A keyboard on a fold-down flap closes an opening in a printer's console. Behind it, this part carries the flap's hinges and catch and shuts the opening off from the electrics. Datum: middle of the opening's lower edge, on the console panel's outer face.
- The opening is 400 mm wide and 172 mm high, in 2 mm sheet.
- The hinge axis is 16 mm up and 10 mm back. Two hinge arms, at 170 mm either side, stand on a surface 58 mm back.
- Their 6 mm pins go in from the sides. The flap's lower corner sweeps 15.3 mm round the axis.
- A magnetic catch hangs 174 mm up: two M4 screws, 106 and 134 mm to the right, 43 mm back.
- A hand may lean on the open flap with 50 N, 154 mm in front of the axis.
- The keyboard's cable is 3.5 mm thick and has a plug of up to 16 x 8 mm.
- 40 a year.

The hinge arms set the depth: they need a back 58 mm behind the panel's face. A tray of 2 mm DC01, folded up on four sides and welded behind the panel, gives them that and closes the opening in one piece. Outside it measures 408 x 182 mm and is 58 mm deep, so its rim lies on the panel just outside the opening.

Its floor is 20 mm below the hinge axis, clear of the flap's corner, which sweeps 15.3 mm. A hand on the open flap loads the back with 50 N x (154 + 48) mm = 10 N m. The arms stand close above the lower fold, where the sheet is stiffest.

Holes of 7 mm in both sides let the 6 mm hinge pins in. The catch's M4 screws are tapped into the top wall, where 2 mm gives nearly three turns, enough for a magnet. A 20 mm hole in the back passes the plug, which is 17.9 mm across its corners. Left open, that hole lets a finger reach through to the electrics, and the cable rubs on its bare edge whenever the flap moves. So a split rubber grommet for a 20 mm hole in 2 mm sheet, with a 3.5 mm bore, is put round the cable and pressed into the hole once the plug is through. Enough cable stays on the flap's side for the flap to open without pulling at the grommet. The slits at the box's corners, 2.8 mm wide, and the pin holes are too narrow for a finger.

The box is powder coated after welding.

The model, in FreeCAD:

```python
"""Keyboard box.

x runs from the opening's middle to the left, as seen from the front; y runs forward from the
outer face of the box's back, which lies 60 mm behind the panel's outer face; z runs up from
the floor under the printer, with the opening's lower edge at z = 1678.
"""

import FreeCAD as App
import Part
from FreeCAD import Vector

X, Y, Z = Vector(1, 0, 0), Vector(0, 1, 0), Vector(0, 0, 1)
BOTH = (-1, 1)
SHEET = 2
INSET = 60
SCREW_IN = 45
FLAP_HALF = 198
FLAP_Z = (1682, 1848)
HINGE_IN = 12


def about(middle, size):
    return middle - size / 2, middle + size / 2


def rounded(x, y, z, axis, radius):
    """A block with its two edges along axis at the low y rounded."""
    block = Part.makeBox(x[1] - x[0], y[1] - y[0], z[1] - z[0], Vector(x[0], y[0], z[0]))
    edges = [
        e for e in block.Edges
        if abs(e.CenterOfMass.y - y[0]) < 1e-4
        and abs((e.Vertexes[1].Point - e.Vertexes[0].Point).dot(axis)) > 1e-4
    ]
    return block.makeFillet(radius, edges)


def pan(x, z, depth):
    """A panel with its face on y = 0 and four edges folded inward."""
    flat_x, flat_z = [(a + 2 * SHEET, b - 2 * SHEET) for a, b in (x, z)]
    inner_x, inner_z = [(a + SHEET, b - SHEET) for a, b in (x, z)]
    outer_y, inner_y = (0, depth), (SHEET, depth + SHEET)
    sides = rounded(x, outer_y, flat_z, Z, 2 * SHEET).cut(rounded(inner_x, inner_y, flat_z, Z, SHEET))
    flanges = rounded(flat_x, outer_y, z, X, 2 * SHEET).cut(rounded(flat_x, inner_y, inner_z, X, SHEET))
    return sides.fuse(flanges).removeSplitter()


PIN_WAY = 7  # the flap's hinge pins go in from the sides
FLAP_BOX_Z = (FLAP_Z[0] - 10, FLAP_Z[1] + 6)
CATCH_X = -120
CATCH_SCREW_D = 4

depth = INSET - SHEET
width = 2 * FLAP_HALF + 12
box = pan(about(0, width), FLAP_BOX_Z, depth)

holes = [
    # passes the keyboard's plug; a split grommet then closes it round the cable
    Part.makeCylinder(10, 3 * SHEET, Vector(0, -SHEET, FLAP_Z[0] + 30), Y),
    Part.makeCylinder(
        PIN_WAY / 2,
        width + 2 * SHEET,
        Vector(-width / 2 - SHEET, INSET + SHEET - HINGE_IN, FLAP_Z[0] + HINGE_IN),
        X,
    ),
]
# tapped holes for the catch, in the top flange
for s in BOTH:
    place = Vector(CATCH_X + s * 14, INSET + SHEET - SCREW_IN, FLAP_BOX_Z[1] - 2 * SHEET)
    holes.append(Part.makeCylinder(CATCH_SCREW_D / 2, 3 * SHEET, place, Z))

result = box.cut(holes)
Part.show(result)
```
